Two people lift a 44 kg robot by a grip on each side, and this part joins the left grip to a block on the deck, taking up to half the weight, 215 N, at the middle of the grip. Its foot stands upright in the block, 1 mm over the deck, where a 4 mm dowel crosses it from side to side 7 mm above the deck; the grip is 80 mm long and 22 mm thick, lies level and lengthwise 84 mm above the deck and 42 mm outboard of the foot, and reaches from 26 to 106 mm behind it, with a hole 64 mm deep in its front end. Block and grip will be bored to suit, it lives outdoors in wet and dirty hands, and 100 are made yearly.

One rod with two bends covers the whole way: up from the block, outward, then back into the grip. Bending needs no weld and leaves nothing to come loose. Stainless 304 needs no paint, which hands and kerbs would wear off.

The upright leg takes the most bending. The hand pulls 66 mm behind it and 42 mm outboard, 78 mm in all, so 215 N gives 16.8 Nm. On a 12 mm rod that is 99 MPa, and a jerk of twice the weight brings 198, just under the 205 or so at which 304 yields. A 10 mm rod would see 171 MPa at rest and bend at such a jerk.

Both bends have a 15 mm radius at the centreline. The rod reaches 60 mm into the grip, so the joint is long enough to bond. A 4.1 mm hole, 6 mm above the foot's end, takes the dowel.

The part in CadQuery (millimetres):

```python
"""Left carrying rod. z = 0 is the foot's end, 1 mm over the deck; x points forward and y outboard from the foot's middle."""

import cadquery as cq

DECK_Z = 131
ROD_AT, ROD_D, ROD_BEND, GRIP_Y, GRIP_Z, GRIP_X, GRIP_L = (200, 120), 12, 15, 162, 215, 174, 80
ROD_PIN_Z = 7
ROD_PIN_HOLE = 4.1
Y = cq.Vector(0, 1, 0)
Z = cq.Vector(0, 0, 1)

ROD_START = DECK_Z + 1
ROD_END = GRIP_X - GRIP_L + 20
side = 1

high, out = GRIP_Z - ROD_START, side * (GRIP_Y - ROD_AT[1])

foot = cq.Vector(0, 0, 0)
bend_1 = cq.Vector(0, 0, high - ROD_BEND), cq.Vector(0, side * ROD_BEND, high)
bend_2 = cq.Vector(0, out - side * ROD_BEND, high), cq.Vector(-ROD_BEND, out, high)
end = cq.Vector(ROD_END - ROD_AT[0], out, high)

path = cq.Wire.assembleEdges(
    [
        cq.Edge.makeLine(foot, bend_1[0]),
        cq.Edge.makeTangentArc(bend_1[0], Z, bend_1[1]),
        cq.Edge.makeLine(bend_1[1], bend_2[0]),
        cq.Edge.makeTangentArc(bend_2[0], Y * side, bend_2[1]),
        cq.Edge.makeLine(bend_2[1], end),
    ]
)

rod = cq.Workplane("XY").circle(ROD_D / 2).sweep(path)

pin_hole = (
    cq.Workplane("XZ", origin=(0, 0, DECK_Z + ROD_PIN_Z - ROD_START))
    .circle(ROD_PIN_HOLE / 2)
    .extrude(ROD_D, both=True)
)

result = rod.cut(pin_hole)
```
